Under a plane's blade, a small block turns the rotation of an adjusting shaft into blade travel. The shaft's nose has an M5 × 0.5 left-hand thread, and its axis runs 6 mm below the blade's underside; the blade is 3.175 mm thick and has a 4.5 mm hole directly above, by which the block must drive it with up to 100 N and almost no play. The space below the blade is 22 mm wide and 13 mm deep, with a wall 9.5 mm behind the hole's centre, and at least 2 mm of backward travel is needed. Fine dust gets in; 3,000 a year.

One turned piece does it: a round block with a pin on top, cross drilled and tapped. Free-cutting steel suits the turning and the fine thread, and oil keeps rust away.

The block is 14 mm across. That gives the thread its full length and leaves 9.5 − 7 = 2.5 mm of backward travel. It reaches 10.5 mm below the blade, with 2 mm of metal under the thread. Its top stays 0.4 mm below the blade's underside, so the blade rests on the bed and not on the block.

The pin is 4.46 mm across, 0.04 mm smaller than the hole. At 100 N it shears with 100 / 15.6 = 6 MPa. It ends 0.4 mm under the blade's top face, and a 0.4 mm chamfer helps the blade drop onto it. Since the pin is held in the blade, the block cannot turn with the shaft.

The part in FreeCAD (millimetres):

```python
"""Traveller."""

import FreeCAD as App
import Part
from FreeCAD import Vector

BLADE_T = 3.175
DRIVE_HOLE_D = 4.5
BACKLASH = 0.04
AXIS_Z = -6
SUNK = 0.4
TRAVELLER_D = 14
TRAVELLER_FOOT = -10.5
NOSE_D = 5

traveller = Part.makeCylinder(
    TRAVELLER_D / 2, -SUNK - TRAVELLER_FOOT, Vector(0, 0, TRAVELLER_FOOT)
)
rims = [e for e in traveller.Edges if isinstance(e.Curve, Part.Circle)]
traveller = traveller.makeChamfer(0.3, rims)

drive = Part.makeCylinder(
    (DRIVE_HOLE_D - BACKLASH) / 2, BLADE_T, Vector(0, 0, -SUNK)
)
top_rim = [
    e for e in drive.Edges
    if isinstance(e.Curve, Part.Circle) and e.Curve.Center.z > 0
]
drive = drive.makeChamfer(0.4, top_rim)

nose_hole = Part.makeCylinder(
    NOSE_D / 2, 2 * TRAVELLER_D, Vector(-TRAVELLER_D, 0, AXIS_Z), Vector(1, 0, 0)
)

result = traveller.fuse(drive).cut(nose_hole).removeSplitter()
Part.show(result)
```
